- Closes a round pocket under an underwater vehicle and holds up to three trim discs in it. Users open it when they change between fresh and salt water.
- Datum: the centre of the pocket, heights measured down from the faces of two M3 inserts.
- Inserts: 33 mm apart, facing down.
- Pocket: 46.4 mm across at its roof, which is 2.2 mm above the insert faces, and slightly wider below.
- Discs: 2.5 mm thick each, underside of the lowest 5.3 mm below the insert faces, with 9.6 mm wide notches round both screw lines.
- Vehicle's skin: 7.6 mm below the insert faces at the centre, and at the pocket's rim 6.2 mm at the sides, 7.4 mm at the front and 7.1 mm at the rear; the cover should end flush with it.
- Load: 17 N downward, shared by the two inserts.
- Flooded with sea water on both sides. 1,500 a year.

With the inserts 7.6 mm above the skin, a flat lid would need long screws and would be pulled into a bow. The cover therefore has two cups that reach up and seat on the inserts. Their tips are 9.2 mm across and pass the discs' 9.6 mm notches.

Each cup is bored 6.2 mm for a screw head and has a 1.5 mm floor, so an M3 x 6 screw is enough and its head stays sunk. The 8.5 N a screw hardly loads that floor; tightening does. At 0.2 N m the screw presses it with some 330 N, or 19 MPa under the head. PC-ABS bears that, but the screws must not be tightened much harder.

The lid is 46 mm across and 2.1 mm thick at the middle. Its outer face is crowned by 1 mm toward the sides and by 0.5 mm fore and aft, to follow the belly roughly, and its flat inner face carries the discs. It is moulded in PC-ABS and painted. Cups and bores all lie along the mould's opening, with draft, so no slide is needed.

Three discs take 7.5 mm of the 7.9 mm between lid and roof, which leaves 0.4 mm of play. A lid of 2.5 mm would leave none: discs slightly over size would keep the cups off the inserts, and the screws would bow the lid. The 17 N bend the thinner lid to only about 6 MPa.

The crown has two heights because the belly curves more across than along. With 1 mm all round, the rim would lie 0.6 mm deep at the front and 0.3 mm at the rear; the 0.5 mm fore and aft brings it within 0.2 mm there. At the sides the rim isn't flush: it stands 0.6 mm proud. Flush sides would be only 0.5 mm thick under three discs, so they stay proud, and the lid's outer edge is rounded by 0.5 mm so that it catches on nothing.

The model, in build123d:

```python
"""Belly cover. Its z = 0 is the crown of the outer face."""

import math
from build123d import *

DRAFT = 0.75
PASS_D = 3.2
BELLY_D = 46
BELLY_Z = 4.2
BELLY_CROWN = 1  # at the sides
BELLY_CROWN_ALONG = 0.5  # fore and aft
RIM_R = 0.5  # the sides stand proud of the skin
BELLY_SEAT_Z = 12
BELLY_PITCH = 33
COVER_T = 2.1  # leaves three discs 0.4 of play
CUP_D = 6.2
CUP_FLOOR = 1.5
SIDES = (1, -1)


def tan(angle):
    return math.tan(math.radians(angle))


def both(spots):
    """Each spot to port, then to starboard."""
    return [(side * spot[0], *spot[1:]) for spot in spots for side in SIDES]


def turned(outline):
    """A solid of revolution about z from its (radius, z) outline."""
    with BuildPart() as solid:
        with BuildSketch(Plane.XZ):
            Polygon(*outline, align=None)
        revolve(axis=Axis.Z)
    return solid.part


def post(d, start, end, draft=DRAFT):
    """A moulded boss or core pin along z: d across at its free end, start, and thicker toward end."""
    return turned([(0, start), (d / 2, start), (d / 2 + abs(end - start) * tan(draft), end), (0, end)])


def rod(d, start, end):
    return post(d, start, end, 0)


seat, radius = BELLY_SEAT_Z - BELLY_Z, BELLY_D / 2
# A slab with the crowned underside, larger than the lid: its section across the vehicle swings fore and aft about an axis far above.
bow = (radius ** 2 + BELLY_CROWN_ALONG ** 2) / 2 / BELLY_CROWN_ALONG
swing = math.degrees(1.5 * radius / bow)
wide, high = 1.2 * radius, 1.2 ** 2 * BELLY_CROWN
with BuildPart() as crown:
    with BuildSketch(Plane.XZ):
        with BuildLine():
            Bezier((-wide, high - bow), (0, -high - bow), (wide, high - bow))
            Polyline((wide, high - bow), (wide, seat - bow), (-wide, seat - bow), (-wide, high - bow))
        make_face()
    revolve(axis=Axis.X, revolution_arc=2 * swing)

with BuildPart() as cover:
    add(post(BELLY_D, COVER_T, -1))
    add(Pos(0, 0, bow) * Rot(-swing, 0, 0) * crown.part, mode=Mode.INTERSECT)
    fillet(cover.faces().sort_by(Axis.Z)[0].edges(), RIM_R)
    with Locations(*both([(BELLY_PITCH / 2, 0)])):
        add(post(CUP_D + 2 * CUP_FLOOR, seat, COVER_T))
        add(post(CUP_D, seat - CUP_FLOOR, -1), mode=Mode.SUBTRACT)
        add(rod(PASS_D, 0, seat), mode=Mode.SUBTRACT)

result = cover.part
```
